Two parallel beams span the 2,400 mm between the end walls of a travelling car wash bridge and carry its four blowers, centred 350 and 850 mm to each side of the middle. Each blower's deck lies on top of the beams and is held to each by two upright M10 bolts, 146 mm to either side of the blower's centre, in steel bushes of 16 mm outside diameter that pass through the beam; the more heavily loaded beam takes 240 N from each blower and, 240 mm to each side of the middle, another 470 N from the bracket of the washing arm's drive. The air is wet and carries detergent, the blowers run at 2,910 rpm, and the yearly need is 400 beams.

On a 2,400 mm span the blowers give 240 N × 1.2 m and the bracket 470 N × 0.96 m, together 739 N m at the middle. I take rectangular tube, 50 × 100 × 3 in S235, standing on its narrow side. Even with the bush holes taken out of its top and bottom walls it sees only about 44 MPa, and it sags about 2 mm.

A bolt pulled tight across a 3 mm wall would crush the tube, so eight holes of 16.25 mm go right through for the bushes, at 204, 496, 704 and 996 mm to each side of the middle. The bushes are welded in and take the clamping force.

The tube is sawn square to 2,400 mm and drilled through in one setting per hole. Both beams are the same piece. In the zinc bath it fills and drains through a 20 mm hole in each end wall.

The model, in CadQuery:

```python
"""Dryer beam. Z runs along it from its middle, and y is up."""

import cadquery as cq

SIDES = (-1, 1)  # left, right
WALL_X = 1200
GIRDER = (50, 100)
GIRDER_WALL = 3
BUSH_HOLE = 16.25
FAN_X = (-850, -350, 350, 850)


def box_section(w, h, wall, length):
    outer = cq.Workplane("XY").box(w, h, length).edges("|Z").fillet(2 * wall)
    inner = cq.Workplane("XY").box(w - 2 * wall, h - 2 * wall, length).edges("|Z").fillet(wall)
    return outer.cut(inner)


bush_holes = (
    cq.Workplane("XZ")
    .pushPoints([(0, x + s * 146) for x in FAN_X for s in SIDES])
    .circle(BUSH_HOLE / 2)
    .extrude(GIRDER[1], both=True)
)

beam = box_section(*GIRDER, GIRDER_WALL, 2 * WALL_X).cut(bush_holes)

result = beam
```
